The shaft carries three impellers and a priming screw in a coolant pump and hangs from the motor shaft above. Distances run down from its upper end, which butts on the motor shaft.

- Coupling: 12 mm bore, clamping from 1 to 28 mm; a 5 mm cross pin at 12 mm.
- Shaft seal EN 12756, size 12, slid on from the top over the pin's place. It ends at 77.5 mm; its driver grips a spline from there to 82.5 mm.
- A split stop ring, 2.5 mm thick with an 11.6 mm bore, has its top at 85.5 mm.
- Impellers and screw have holes for a 6 x 13 x 16 spline. The screw's underside is at 305.4 mm.
- Below it sits a cap, recessed for the spline's end down to 308.9 mm, then an M8 lock nut from 313.9 to 323.1 mm. The nut clamps everything against the stop ring with 5,000 N.
- Torque 1.03 Nm at 3,420 rpm; downward thrust 200 N.
- Always wet, 0 to 80 °C; 10,000 a year.

Drawn bar with the 6 x 13 x 16 spline already on it saves cutting teeth over 230 mm. The shaft is sawn from it to 325 mm and turned at both ends. Stainless 316 suits a shaft that is always wet.

The upper end is 12 mm across. That lies inside the spline's 13 mm root, so turning removes every tooth and the seal's O-ring gets an unbroken round seat. The pin hole is countersunk to 6.5 mm on both sides and the end is chamfered, because that O-ring must slide over them.

The stop ring's groove is 2.65 mm wide and 11.5 mm across, also below the root. Its upper shoulder takes the clamping force: 5,000 / 57.5 = 87 MPa. The M8 thread is the weakest section in tension, with 5,000 / 36.6 = 137 MPa. Torque adds little; at the groove it is 3.4 MPa.

The spline ends 2.6 mm below the screw, inside the cap's recess. The screw is thus driven over its full thickness, and the cap still clamps it.

CAD program (CadQuery, mm):

```python
"""Pump shaft. Its threaded end lies at z = 0, and its upper end, from which the brief measures down, at z = 325.
The heights in the constants count upward from a floor 8 mm below the threaded end."""

import cadquery as cq

SPLINE_D, SPLINE_ROOT, SPLINE_W, SHAFT_D, NUT_THREAD = 16, 13, 3.5, 12, 8
SHAFT_END, SPLINE_FROM, STOP_Z, SEAT_Z, PIN_Z, SHAFT_TOP, PIN_D = 8, 25, 245, 288, 321, 333, 5  # its top butts on the motor shaft, which sets the height of the impellers
STOP_T = 2.5
STOP_GROOVE_D = 11.5
SEAL_L = 32.5
PIN_SINK = 6.5
SEAL_Z = SEAT_Z - SEAL_L


def spline():
    profile = cq.Sketch()
    for k in range(3):
        profile = profile.rect(2 * SPLINE_D, SPLINE_W, angle=60 * k)
    return profile.circle(SPLINE_D / 2, mode="i").circle(SPLINE_ROOT / 2).clean()


def pump_shaft_line():
    """Radius and height above the floor, from the threaded end up."""
    m, s, r, groove = NUT_THREAD / 2, SPLINE_D / 2 + 0.5, SHAFT_D / 2, STOP_GROOVE_D / 2
    low, high = STOP_Z - 0.15, STOP_Z + STOP_T
    return [(m - 0.8, SHAFT_END), (m, SHAFT_END + 0.8), (m, SPLINE_FROM), (s, SPLINE_FROM), (s, low), (groove, low), (groove, high),
            (s, high), (s, SEAL_Z), (r, SEAL_Z), (r, SHAFT_TOP - 2), (r - 0.7, SHAFT_TOP)]


turned = (
    cq.Workplane("XZ")
    .polyline([(r, z - SHAFT_END) for r, z in [(0, SHAFT_END), *pump_shaft_line(), (0, SHAFT_TOP)]])
    .close()
    .revolve(360, (0, 0), (0, 1))
)
shaft = cq.Workplane("XY").placeSketch(spline()).extrude(SHAFT_TOP - SHAFT_END).intersect(turned)

for plane, s in (("YZ", 1), ("ZY", -1)):  # countersunk, for the seal's O-ring to pass
    shaft = (
        shaft.copyWorkplane(cq.Workplane(plane, origin=(s * SHAFT_D / 2, 0, PIN_Z - SHAFT_END)))
        .pushPoints([(0, 0)])
        .cskHole(PIN_D, PIN_SINK, 90, depth=SHAFT_D / 2)
    )

result = shaft
```
